Driven rotor of a twin-screw R134a compressor.

- Partner: five lobes, 200 mm across, pitch radius 65 mm, lobes 35 mm above it, 300° of right-hand twist, 2,950 rpm. Axes 143 mm apart; speed ratio 5 : 6.
- Housing: bore 159.92 mm, from the discharge face (x = 0) to x = -325.
- Discharge end: casing neck of 58.4 mm; setting ring from x = 22.2 to 25; two roller bearings 50 x 90 x 23, then two thrust bearings 50 x 90 x 20; lock nut M50 x 1.5, 14 wide.
- Suction end: roller bearing 50 x 90 x 20, inner face at x = -336.
- End gaps: 0.1 mm at discharge, 0.5 mm at suction. The rotor may run 80 K hotter than the housing.
- Gas: 12.5 bar against 2.2 bar. Torque about 50 N m, an estimate.
- Oil-flooded; 120 a year.

A 5 : 6 ratio on 143 mm axes gives six flutes and a pitch radius of 78 mm. The flutes come from the same rack as the partner's lobes, with 0.15 mm of play, and twist 300 x 5/6 = 250°, left-hand. At 159.7 mm across, the rotor clears its bore by 0.11 mm when cold. Heated 80 K more than the housing, its radius grows 80 x 11e-6 x 80 = 0.07 mm, which leaves 0.04 mm for the bearings' play and for bending.

The body is 324.4 mm long. Heated 80 K more than the housing it grows 324 x 11e-6 x 80 = 0.29 mm, within the 0.5 mm left at suction.

If the full 1.03 MPa pressed on the whole outline, it would push with 53 kN. Half of that, 48 mm from the discharge bearings' middle, bends the 58 mm neck with 1.28 kN m: 67 MPa. That neck also gives the setting ring a 4 mm shoulder.

GJS-600 comes as continuous-cast bar, sound right through; a sand casting this thick might not be. The bar is turned between centres, then the flutes are milled and ground. Bearing seats are 50.02 mm, for a press fit.

The part in CadQuery (millimetres):

```python
"""Female rotor."""

import cadquery as cq
from math import atan2, copysign, cos, degrees, hypot, radians, sin, tan

LOBES = 5
FLUTES = 6
FEMALE_PITCH_R = 78
LOBE_HIGH = 35
ROOT_DEEP = 2
ROOT_R = 3
RACK_FLANKS = {-1: (18, 70, 14), 1: (18, 52, 12)}  # leading and trailing: tip radius, pressure angles at both ends of the flank's arc
ROTOR_LENGTH = 325
WRAP = 300
FLANK_PLAY = 0.15
END_PLAY = 0.1
GROWTH_PLAY = 0.5
B214, B212, B210 = (70, 125, 24, 1.5), (60, 110, 22, 1.5), (50, 90, 20, 1.1)  # ISO 15 bore, outside, width, corner
B2212, B2210 = (60, 110, 28, 1.5), (50, 90, 23, 1.1)
BEARINGS = {"NU214": (*B214, 13.8, 18, 2), "NU210": (*B210, 10, 18, 1), "NU2212": (*B2212, 12.5, 17, 1), "NU2210": (*B2210, 10, 18, 2)}  # and the rollers' size, number and rows
RADIAL_SETS = {"7212": "NU2212", "7210": "NU2210"}  # the roller bearings in front of each thrust set
SHIM_T = 2.8  # thickness of the setting ring, which is ground to suit each compressor
THRUST_SETS = {"7212": (*B212, 14.5, 4), "7210": (*B210, 12.4, 2)}  # and the balls' size and rows
LOCK_NUTS = {"Male lock nut": (2, 16), "Female lock nut": (1.5, 14)}  # pitch, width
SUCTION_BEARING_X = -336
DISCHARGE_BEARING_X = 25
COLLAR = 8
JOURNAL_FIT = 0.02


def polar(r, angle):
    return r * cos(radians(angle)), r * sin(radians(angle))


def turned(corners):
    """A section of corners (x, radius), revolved about an axis along x."""
    section = [(corners[0][0], 0), *corners, (corners[-1][0], 0)]
    return cq.Workplane("XY").polyline(section).close().revolve(360, (0, 0, 0), (1, 0, 0))


def rack_tooth(play):
    """Arcs of the rack that generates both rotors: points of (place, height, pressure angle)."""
    arcs = []
    for side, (tip, upper, lower) in RACK_FLANKS.items():
        rise = [1 - sin(radians(angle)) for angle in (upper, lower)]
        flank = (LOBE_HIGH + ROOT_DEEP - tip * rise[0] - ROOT_R * rise[1]) / (rise[1] - rise[0])
        end, half = cq.Vector(0, LOBE_HIGH + play), []
        for r, a, b in ((tip, 90, upper), (flank, upper, lower), (-ROOT_R, lower, 90)):
            centre, angles = end - cq.Vector(*polar(r + play, a)), [a + (b - a) * k / 8 for k in range(9)]
            points = [centre + cq.Vector(*polar(r + play, angle)) for angle in angles]
            half.append([(side * point.x, point.y, side * angle) for point, angle in zip(points, angles)][::side])
            end = points[-1]
        arcs += half[::side]
    return arcs


def screw_body(pitch_r, count, out, play):
    """The rack rolls on the pitch circle, and its tooth points out (1) or in (-1)."""
    def generated(place, high, angle):
        """Radius and angle of the point on the rotor."""
        aside = high / tan(radians(angle))
        x, y = pitch_r + out * high, aside * out
        return hypot(x, y), degrees(atan2(y, x) + out * (place - aside) / pitch_r)

    tooth = [[generated(*point) for point in arc] for arc in rack_tooth(play)]
    step = out * 360 / count
    land_r, land_start = tooth[-1][-1]
    land_end = tooth[0][0][1] + step

    start = (GROWTH_PLAY - ROTOR_LENGTH, 0, 0)
    section = cq.Workplane(cq.Plane(start, xDir=(0, 0, 1), normal=(1, 0, 0))).moveTo(*polar(*tooth[0][0]))
    for k in range(count):
        for arc in tooth:
            section = section.spline([polar(r, angle + k * step) for r, angle in arc[1:]], includeCurrent=True)
        section = section.threePointArc(
            polar(land_r, (land_start + land_end) / 2 + k * step),
            polar(land_r, land_end + k * step),
        )
    return section.close().twistExtrude(ROTOR_LENGTH - GROWTH_PLAY - END_PLAY, out * WRAP * LOBES / count)


def bearing_stack(kind):
    """Where the discharge end's roller bearings end, and where the thrust set does."""
    rollers, balls = BEARINGS[RADIAL_SETS[kind]], THRUST_SETS[kind]
    x = DISCHARGE_BEARING_X + rollers[-1] * rollers[2]
    return x, x + balls[-1] * balls[2]


def discharge_journal(kind, nut):
    """Collar, seat of the setting ring, the roller bearings and the thrust set, relief and thread, as corners (x, radius)."""
    bore, (pitch, nut_t) = THRUST_SETS[kind][0], LOCK_NUTS[nut]
    r, seat, collar, stack = bore / 2, (bore + JOURNAL_FIT) / 2, DISCHARGE_BEARING_X - SHIM_T, bearing_stack(kind)[1]
    end = stack + nut_t + 4
    return [(-END_PLAY, r + COLLAR / 2), (collar, r + COLLAR / 2), (collar, seat), (stack - 5, seat), (stack - 5, r - 0.75 * pitch), (stack - 1, r - 0.75 * pitch),
            (stack - 1, r), (end - pitch, r), (end, r - pitch)]


def suction_journal(bore, wide):
    seat, end = (bore + JOURNAL_FIT) / 2, SUCTION_BEARING_X - wide - 3
    return [(GROWTH_PLAY - ROTOR_LENGTH, (bore + COLLAR) / 2), (SUCTION_BEARING_X, (bore + COLLAR) / 2), (SUCTION_BEARING_X, seat), (end + 2, seat), (end, bore / 2 - 0.5)]


def female_journals():
    return suction_journal(B210[0], B210[2]), discharge_journal("7210", "Female lock nut")


def centre_hole(journal):
    """DIN 332 A 4 x 8.5, in the journal's end."""
    end = journal[-1][0]
    return [(end - copysign(deep, end), r) for deep, r in ((0, 4.25), (3.9, 2), (7.4, 2))]


rotor = screw_body(FEMALE_PITCH_R, FLUTES, -1, FLANK_PLAY)
for journal in female_journals():
    rotor = rotor.union(turned(journal)).cut(turned(centre_hole(journal)))

result = rotor
```
